This is the lower half of a dock's turntable, which turns a 55 g robot ±150° indoors; 50,000 a year. In heights above the desk and radii from the axis, it rides on five 2.5 mm balls at R14.8 with their tops at 10.6 mm, turns a sensor at 5.1 to 7.1 and a clutch at 1.9 to 4.8 through 4.04 mm D bores, whose flats lie 1.52 mm behind the axis, with up to 39 mN·m, must not lift out of an R18.15 opening whose ceiling is at 13.3, and must stop at ±160° against a block that spans 164° to 196° at R19.05 to 20. It carries two 4 × 2 mm magnets 9.4 mm to either side, an 18 × 10.6 mm contact board, and a top with an R16.9 to 17.9 skirt and 3 mm screw bosses 4 mm ahead and behind, while a four-core lead coils below it at R7.5 to 11.3, above 8 mm.

The disc slides on steel balls and fits two D bores, so it is moulded in acetal: low friction, and one piece from stop to stub.

Its middle is a dish, 1.05 mm thick (1.65 mm inside the drum, but 0.8 mm where the top's screws clamp it), which sinks the contact board and magnets into the turntable. Underneath, a track 0.2 mm deep with a 1.35 mm radius guides the balls. The rim steps up to a flange of R18.8, which reaches 0.65 mm under the opening's edge and so keeps the disc in when the robot is pulled off. A lug ±4° wide reaches R19.9 and meets the block at 160°.

The 4 mm D stub is 8.1 mm long and passes through the sensor into the clutch. At 39 mN·m it sees about 3 MPa as a round, somewhat more at the flat. A 1.6 mm core hole thins its root against sinking.

A hollow drum 12.8 mm across keeps the coil off the stub. Short collars hold the magnets, and a slot lets the lead through. The gate is on the stub's tip, which touches nothing.

The part in build123d (millimetres):

```python
"""Lower disc."""

import math
from build123d import *

DRAFT = 0.6
LEAD_IN = 0.3
SCREW_CLEAR = 1.6
BOSS_D = 3
STUB_D, STUB_FLAT = 4, 1.5  # D shaft of the 4 mm hollow-shaft sensors
GEAR_Z = 2
RACE_R = 14.8
DISH_Z, DISH_FLOOR, DISH_R, FLANGE_R, FLANGE_Z, RACE_DEEP = 10.4, 11.45, 16.3, 18.8, 12.95, 0.2
DISC_SCREW_SEAT, DISC_SCREWS = 9.8, ((4, 0), (-4, 0))
STOP_LUG_R = 19.9
STOP_LUG_HALF = 4
DRUM_R = 6.4
DRUM_Z = 8.3
COIL_R = (7.5, 11.3)
MAGNET_D = 4
MAGNET_Y = 9.4


def both(u, v):
    """A place and its twin across the robot's middle."""
    return (u, v), (u, -v)


MAGNETS = both(0, MAGNET_Y)
CUT = Mode.SUBTRACT


def point(axis, place, level):
    u, v = place
    return Vector({"x": (level, u, v), "y": (u, level, v), "z": (u, v, level)}[axis])


def pins(axis, places, d, tip, root, draft=0.0):
    """Round bosses or core pins, d across at the tip and growing by the draft toward the root."""
    length = abs(root - tip)
    planes = [Plane(point(axis, p, tip), z_dir=point(axis, (0, 0), root - tip)) for p in places]
    grown = d / 2 + length * math.tan(math.radians(draft))
    return [Solid.make_cone(d / 2, grown, length, p) if draft else Solid.make_cylinder(d / 2, length, p) for p in planes]


def d_shape(d, flat):
    """The section of a shaft with a flat on its +x side."""
    with BuildSketch() as section:
        Circle(d / 2)
        with Locations((flat + d / 2, 0)):
            Rectangle(d, d, mode=CUT)
    return section.sketch


def d_stub(length):
    """A sensor's D shaft along +z, with a pointed end."""
    with BuildPart() as stub:
        extrude(d_shape(STUB_D, STUB_FLAT), length)
        chamfer(stub.faces().sort_by(Axis.Z)[-1].edges(), LEAD_IN)
    return stub.part


def arc_band(inner, outer, start, end, corner=0.0):
    with BuildSketch() as band:
        with BuildLine():
            rims = [CenterArc((0, 0), r, start, end - start) for r in (inner, outer)]
            for t in (0, 1):
                Line(rims[0] @ t, rims[1] @ t)
        make_face()
        if corner:
            fillet(band.vertices(), corner)
    return band.sketch


with BuildPart() as disc:
    with BuildSketch(Plane.XZ):
        Polygon((0, DISH_Z), (DISH_R, DISH_Z), (DISH_R + 1.2, FLANGE_Z - 0.9), (FLANGE_R, FLANGE_Z - 0.9), (FLANGE_R, FLANGE_Z), (DISH_R + 0.6, FLANGE_Z),
                (DISH_R - 0.5, DISH_FLOOR), (0, DISH_FLOOR), align=None)
        with Locations((RACE_R, DISH_Z + RACE_DEEP - 1.35)):
            Circle(1.35, mode=CUT)  # ball track
    revolve(axis=Axis.Z)
    extrude(Plane.XY.offset(FLANGE_Z - 0.9) * arc_band(FLANGE_R - 0.5, STOP_LUG_R, -STOP_LUG_HALF, STOP_LUG_HALF), 0.9)
    add(pins("z", [(0, 0)], 2 * DRUM_R, DRUM_Z, DISH_Z))
    add(pins("z", [(0, 0)], 2 * DRUM_R - 1.7, DRUM_Z, DISC_SCREW_SEAT), mode=CUT)
    add(Pos(0, 0, DISH_Z) * Rot(0, 180, 0) * d_stub(DISH_Z - GEAR_Z - 0.3))
    add(pins("z", MAGNETS, MAGNET_D + 1.7, DISH_FLOOR + 1.2, DISH_FLOOR))
    add(pins("z", MAGNETS, MAGNET_D + 0.05, DISH_FLOOR, FLANGE_Z), mode=CUT)
    add(pins("z", DISC_SCREWS, BOSS_D + 0.1, DISC_SCREW_SEAT + 0.8, FLANGE_Z) + pins("z", DISC_SCREWS, SCREW_CLEAR, DISC_SCREW_SEAT, FLANGE_Z), mode=CUT)
    add(pins("z", [(0.25, 0)], 1.6, 5, DISH_FLOOR, DRAFT), mode=CUT)
    with BuildSketch(Plane.XY.offset(DISH_Z)):
        with Locations((COIL_R[0], 0)):
            SlotOverall(7.6, 1.8, rotation=90)  # a bead of glue holds the dock's lead in it
    extrude(amount=DISH_FLOOR - DISH_Z, mode=CUT)

result = disc.part
```
